When a drone's arm is folded for the road, its 50 mm tube is pushed sideways into an open plastic jaw. Your part is the lip that keeps it there. A person must still be able to push the tube in and pull it out by hand.

All sizes are from the axis of the parked tube, in the middle of the jaw. The jaw's lower face lies 26 mm below it there, and the tube leaves outward along that face. The tube runs through the jaw at a slant, 12 degrees downhill, so the face falls away by 2.3 mm towards either end. The front arms' jaws are the same, mounted upside down. A groove for your part runs across the jaw, from 11.4 to 21.6 mm outward of the axis, with its floor 29.6 mm below. The jaw is 20 mm long along the tube.

The arm weighs 6.6 kg. A sideways jolt of 1 g pulls at the jaw with about 150 N. Expect rain, sun and spray residue, and repeated folding. Yearly need: 2,000.

The lip has to give way and come back, so it is rubber. EPDM stands sun, water and fertiliser, though oily pesticide residue can swell it. It is a plain block with rounded corners, cut from 7.5 mm sheet, so it needs no mould.

The height does the work. Standing on the groove's floor, the block's top lies 22 mm below the tube's axis. The slanting tube's underside is at 25.6 mm in the middle, and 1.7 mm lower or higher at the block's two ends. To get out, the tube must therefore press the rubber down by 3.6 mm in the middle, almost half of the block's height, and by 5.3 mm, or 70%, at the end where it lies lowest. The parked tube touches only the block's inner edge, but at that end it stays about 2 mm deep in the rubber, which can take a set there over months. The outer 6 mm of the block's width stay free.

It is 10 mm wide, for the 10.2 mm groove, and 16 mm long, 2 mm short of the jaw at each end. It is glued in. Whether it holds 150 N and still lets go by hand has to be tested, with a new block and with one that has been parked on for months. Repeated folding must also show that neither rubber nor glue tears at the end that is squeezed most.

CAD program (CadQuery, mm):

```python
"""Clip pad. The rubber lip that the tube is pressed over.

It stands on the groove's floor at z = 0, with the origin under its middle, 16.5 mm outward of the tube's axis; x runs across the groove and y along the jaw.
"""

import cadquery as cq

PAD = (10, 16, 7.5)

result = (
    cq.Workplane("XY")
    .box(*PAD, centered=(True, True, False))
    .edges("|Z")
    .fillet(1.5)
)
```
